If a winding fails to the iron of this motor's stator, the fault current must reach earth. The core is a stack of 0.35 mm steel sheets, joined from end to end by four laser-welded seams, and the earth conductor ends on a circuit board behind it. Design the link between them.

Datum: the core's rear end face, rearward positive.

- Core: a 2.94 mm hole parallel to the axis, open at the rear, 46.2 mm deep.
- Board: from 8.8 to 10.4 mm, with a plated 3.3 mm hole on the same line.
- The body's rear face is at 13.2 mm; nothing may reach it.
- The link goes in from behind, after winding and before the board.
- Contact must last through resin moulding and heating to 130 °C.
- 30,000 a year.

A straight brass rod, 3 mm across and 18 mm long, does the job without a wire or a screw. C260 conducts well, heads easily and takes solder once tinned.

The front 7 mm goes into the core. At 0.06 mm over the hole, and knurled there, it bites into 19 sheets, so contact doesn't hang on a single sheet edge. The other 11 mm crosses to the board and stands 0.6 mm proud of it, enough for a solder fillet. The board's hole leaves 0.15 mm all round for the board to drop on.

Both ends have a 0.3 mm chamfer: one leads into the core, the other into the board. The rod stops 2.2 mm short of the body's rear face.

The model, in build123d:

```python
"""Earth rod. Its front end is knurled, and bites into the core's sheets; the knurl is drawn plain.

z = 0 is the rod's front end, and rearward is up: the core's rear end face, the brief's datum, lies at z = 7."""

from build123d import *

STATOR_SHEET = 0.35
STACK_END = 75.1
PIN_L = 7.6
PIN_FOOT = 3.4
LEADS_END = STACK_END + PIN_FOOT + PIN_L
ROD_D = 3
ROD_CHAMFER = 0.3
ROD_SHEETS = 20
ROD_START = STACK_END - ROD_SHEETS * STATOR_SHEET
BELOW = (Align.CENTER, Align.CENTER, Align.MIN)

with BuildPart() as p:
    Cylinder(ROD_D / 2, LEADS_END - ROD_START, align=BELOW)
    chamfer(p.edges().filter_by(GeomType.CIRCLE), ROD_CHAMFER)

result = p.part
```
